- Hollow shaft of a direct-drive motor, three to a handheld camera stabiliser; wires pass through it.
- Datum: z = 0 at the motor's rim, outward positive.
- Bearings: two of 15 mm bore, between z = −20.3 and −1, with a spacer between. They slide on.
- Rotor flange: 15 mm bore from z = −1 to 4, pressed on; above it a 19 mm recess up to 5.5.
- Nut: M15 × 0.75, 2.4 mm high, against the rear bearing.
- Encoder magnet: bore 13.04 mm, 3.5 mm long, behind the nut, front face at z = −23.2.
- Through it: cable plugs, or a slip ring of 10.1 mm diameter.
- A sliding cover plate at z = 5.6 to 7.1 has a slot 12.8 mm wide; the shaft ends its travel.
- Load: 11.2 N m bending at the front bearing.
- 60,000 a year.

The slip ring fixes the bore at 10.2 mm and the bearings fix the outside at 15 mm. What remains is a 2.4 mm wall. At 11.2 N m it sees 11,200 / 260 = 43 MPa, which free-cutting steel bears easily. I turn the shaft from bar and blacken it.

The journal is 14.99 mm, so the bearings slide on and the nut can set them. Under the flange it grows to 15.02 mm for the press fit. A head of 18.6 mm takes the nut's pull, so flange, inner rings and spacer are clamped between the two. A 1.3 mm wide relief lets the M15 × 0.75 thread run out just inside the rear bearing.

Behind the thread a 13 mm stub carries the encoder magnet. In front a 12.4 mm nose rises to z = 7.4, above the cover plate, and fits its slot with 0.4 mm of play. The nose also keeps the moving plate off the wires. Both ends of the bore are chamfered 0.5 mm for the plugs.

CAD program (CadQuery, mm):

```python
"""Motor shaft. Hollow for the wires; its nose ends the cover plate's slide. The M15 x 0.75 nut clamps the inner rings, the spacer and the rotor flange, or cup, against its head."""

import cadquery as cq

SEAT_Z = -20.3
BEARING_BORE = 15
BOSS_TOP = -1
CUP_TOP = 5.5
SHAFT_HEAD_D, SHAFT_HEAD_Z, NOSE_D, NOSE_TOP, SHAFT_BORE, BORE_CHAMFER = 18.6, 4, 12.4, 7.4, 10.2, 0.5  # the bore passes the leads' plugs
JOURNAL_PLAY = 0.01
SHAFT_PRESS = 0.02
THREAD_END = -23.2
STUB_D = 13
SHAFT_END = -26.9


def spun(corners):
    """Revolves corners (r, z) about the z axis."""
    return cq.Workplane("XZ").polyline(corners).close().revolve(360, (0, 0), (0, 1))


THREAD_R, JOURNAL_R, PRESS_R = BEARING_BORE / 2, (BEARING_BORE - JOURNAL_PLAY) / 2, (BEARING_BORE + SHAFT_PRESS) / 2
RELIEF_Z, RELIEF_W, RELIEF_R = SEAT_Z + 0.4, 1.3, 6.9
SHAFT_OUTSIDE = [(STUB_D / 2 - 0.3, SHAFT_END), (STUB_D / 2, SHAFT_END + 0.3), (STUB_D / 2, THREAD_END), (THREAD_R - 0.5, THREAD_END), (THREAD_R, THREAD_END + 0.5), (THREAD_R, RELIEF_Z + 0.3),
                 (JOURNAL_R, RELIEF_Z + 1), (JOURNAL_R, BOSS_TOP), (PRESS_R, BOSS_TOP + 0.3), (PRESS_R, SHAFT_HEAD_Z), (SHAFT_HEAD_D / 2, SHAFT_HEAD_Z), (SHAFT_HEAD_D / 2, CUP_TOP - 0.1)]

r = SHAFT_BORE / 2
shaft = spun([(r, SHAFT_END + BORE_CHAMFER), (r + BORE_CHAMFER, SHAFT_END), *SHAFT_OUTSIDE, (NOSE_D / 2, CUP_TOP - 0.1), (NOSE_D / 2, NOSE_TOP), (r + BORE_CHAMFER, NOSE_TOP), (r, NOSE_TOP - BORE_CHAMFER)])
relief = spun([(RELIEF_R, RELIEF_Z), (9, RELIEF_Z), (9, RELIEF_Z + RELIEF_W), (RELIEF_R, RELIEF_Z + RELIEF_W)])

result = shaft.cut(relief)
```
